A robot mower's blade motor needs a watertight housing that also hangs the cutting deck. 30,000 a year.

Datum: spindle axis at the blades' underside; x forward, z up, in mm.

- Motor: 50 across, 45 long, standing on z 19.5. It has a 22 spigot and six M4 holes on a 36 circle. O-ring 43 x 1.5 under it.
- The blade shield bolts up against z 16.5, through three of those holes.
- Two links pivot on 5.95 pins across the deck, at x 38, z 42 and z 70. Their eyes are 22 and 32.8 wide, centred at y −5.4 and 0; the pins span at most 40.2.
- A height ramp carries the deck at x −35, z 69. The ramp's rim is 3 wide.
- A lid closes it at z 78, on an O-ring 55 x 1.5 and four 2.9 screws on a radius of 34.5.
- Width available: 72, at the lid with the deck fully raised.
- Worst load: 100 N rearward at z −5, with the links 19.5 degrees off level.

The root load sets the material. Acting 75 mm below the upper pin, 100 N puts 100 x 75 / (28 x cos 19.5°) = 285 N on the lower one. The eye sits off the middle, so the nearer cheek takes 65% of that: 185 / (6 x 2.6) = 12 MPa in its hole, which suits glass-filled nylon. It is injection moulded, and the pivots are then reamed to 6 mm in line.

The cup's wall is about 2.5 mm thick. It leaves about 1.5 mm of room round the motor, and widens upward so that the core leaves. A 3 mm floor holds the six screw holes and a groove for the motor's O-ring. The 63 mm rim has a step 1.15 mm deep for the lid's ring, and four ribbed screw posts.

Two cheeks grow from the cup's front, 33.5 mm apart at the upper pin, leaving 0.3 mm beside the wide eye. At the back a nose with a rounded 4 mm underside rests on the ramp, so it slides smoothly in both directions.

The part in FreeCAD (millimetres):

```python
"""Motor cup."""

import math
import FreeCAD as App
import Part
from FreeCAD import Vector

WALL = 3  # of the cup's floor
THIN = 2.5  # of the blade shield under it
SMALL_PILOT = 2.3
SMALL_BOSS = 6.2
CUT = 45
DECK_X = -155
SHIELD_Z = 14
CUP_Z = SHIELD_Z + THIN
CUP_TOP = 78
CUP_D = 63
CUP_SCREW_R = 34.5
BLADE_MOTOR_PCD = 36
PIVOT_X = -42
PIVOT_ZS = (87, 115)
LINK_L = 75
CHEEK_Y = 18.3
PIVOT_HOLE = 6  # reamed H7
NOSE_Z = 69
NOSE_T = 4
CUP_FLOOR_SEAL = 43
RING_SEAT = 1.15


def tan(degrees):
    return math.tan(math.radians(degrees))


def polar(shape, angles):
    """Copies of a shape, turned about the cup's axis."""
    return [shape.rotated(Vector(0, 0, 0), Vector(0, 0, 1), a) for a in angles]


def rect(x0, x1, y0, y1, z):
    return Part.makePolygon([Vector(x0, y0, z), Vector(x1, y0, z), Vector(x1, y1, z), Vector(x0, y1, z), Vector(x0, y0, z)])


def turned(section, at=(0, 0)):
    """A solid of revolution about an upright axis, from its section (radius, z)."""
    points = [Vector(-r, 0, z) for r, z in section]
    face = Part.Face(Part.makePolygon(points + points[:1]))
    return face.revolve(Vector(0, 0, 0), Vector(0, 0, 1), 360).translated(Vector(at[0], at[1], 0))


def post(d, tip, root, at=(0, 0)):
    """A boss, d across at its tip, with draft."""
    height = root - tip
    return Part.makeCone(d / 2, d / 2 + height * tan(0.7), height, Vector(at[0], at[1], tip))


def screw_hole(d, mouth, end, at=(0, 0), lead=0.4):
    """The pilot hole of a thread-forming screw, d across at its mouth, with draft and a lead-in."""
    r = d / 2 - lead * tan(0.55)
    r_end = d / 2 - (mouth - end) * tan(0.55)
    return turned([(0, mouth), (r + lead, mouth), (r, mouth - lead), (r_end, end), (0, end)], at)


def rib(x0, x1, y, tip, root, thick):
    """An upright rib along x, thick at its tip, with draft."""
    grow = (root - tip) * tan(0.6)
    t = thick / 2
    return Part.makeLoft([
        rect(x0, x1, y - t, y + t, tip),
        rect(x0 - grow, x1 + grow, y - t - grow, y + t + grow, root),
    ], True, True)


CUP_PIN_X, CUP_PIN_ZS = PIVOT_X - LINK_L - DECK_X, [z - CUT for z in PIVOT_ZS]
CUP_SCREWS = range(45, 360, 90)
MOTOR_HOLES = range(0, 360, 60)
MOTOR_Z = CUP_Z + WALL

r = CUP_D / 2
cup = turned([(0, CUP_Z), (r - 3.5, CUP_Z), (r - 2.5, CUP_Z + 1), (r - 1.7, CUP_TOP - 3), (r, CUP_TOP - 3), (r, CUP_TOP), (0, CUP_TOP)])

corner_x, corner_z = CUP_PIN_X + 7, CUP_PIN_ZS[0] - 7
side = Part.Face(Part.makePolygon([
    Vector(corner_x, -30, corner_z),
    Vector(CUP_PIN_X + 7.5, -30, CUP_TOP),
    Vector(18, -30, CUP_TOP),
    Vector(18, -30, CUP_PIN_ZS[0] - 16),
    Vector(corner_x, -30, corner_z),
])).extrude(Vector(0, 60, 0))
side = side.makeFillet(6, [
    e for e in side.Edges
    if abs(e.CenterOfMass.x - corner_x) < 0.01 and abs(e.CenterOfMass.z - corner_z) < 0.01
])
added = [side.common(rib(10, 60, y, CUP_PIN_ZS[0] - 17, CUP_TOP, 2.2)) for y in (CHEEK_Y, -CHEEK_Y)]

added += polar(post(SMALL_BOSS + 1, CUP_TOP - 10, CUP_TOP, (-CUP_SCREW_R, 0)), CUP_SCREWS)
added += polar(rib(-CUP_SCREW_R, -CUP_SCREW_R * 0.84, 0, CUP_TOP - 10, CUP_TOP, 3), CUP_SCREWS)

nose_z = NOSE_Z + NOSE_T / 2  # the nose rides on the height cam
added.append(Part.makeCylinder(NOSE_T / 2, 15, Vector(-r - 12, 0, nose_z), Vector(1, 0, 0)))
added.append(rib(-r - 12, 3 - r, 0, nose_z, CUP_TOP, NOSE_T))
cup = cup.multiFuse(added).removeSplitter()

cup = cup.cut(turned([(0, MOTOR_Z), (r - 5.6, MOTOR_Z), (r - 5, MOTOR_Z + 0.6), (r - 4.1, CUP_TOP - RING_SEAT), (r - 2.1, CUP_TOP - RING_SEAT), (r - 2.1, CUP_TOP), (0, CUP_TOP)]))
tools = polar(screw_hole(SMALL_PILOT, CUP_TOP, CUP_TOP - 8.2, (-CUP_SCREW_R, 0)), CUP_SCREWS)
inner = CUP_FLOOR_SEAL / 2 - 0.1  # groove of the O-ring round the motor's screws and spindle
tools.append(turned([(inner, MOTOR_Z - RING_SEAT), (inner + 2, MOTOR_Z - RING_SEAT), (inner + 2, MOTOR_Z), (inner, MOTOR_Z)]))
tools.append(Part.makeCylinder(22.2 / 2, WALL, Vector(0, 0, CUP_Z)))
tools += polar(Part.makeCylinder(4.5 / 2, WALL, Vector(BLADE_MOTOR_PCD / 2, 0, CUP_Z)), MOTOR_HOLES)
for z in CUP_PIN_ZS:
    tools.append(Part.makeCylinder(PIVOT_HOLE / 2, 2 * (CHEEK_Y + 4), Vector(CUP_PIN_X, -CHEEK_Y - 4, z), Vector(0, 1, 0)))
cup = cup.cut(tools).removeSplitter()

result = cup
Part.show(result)
```
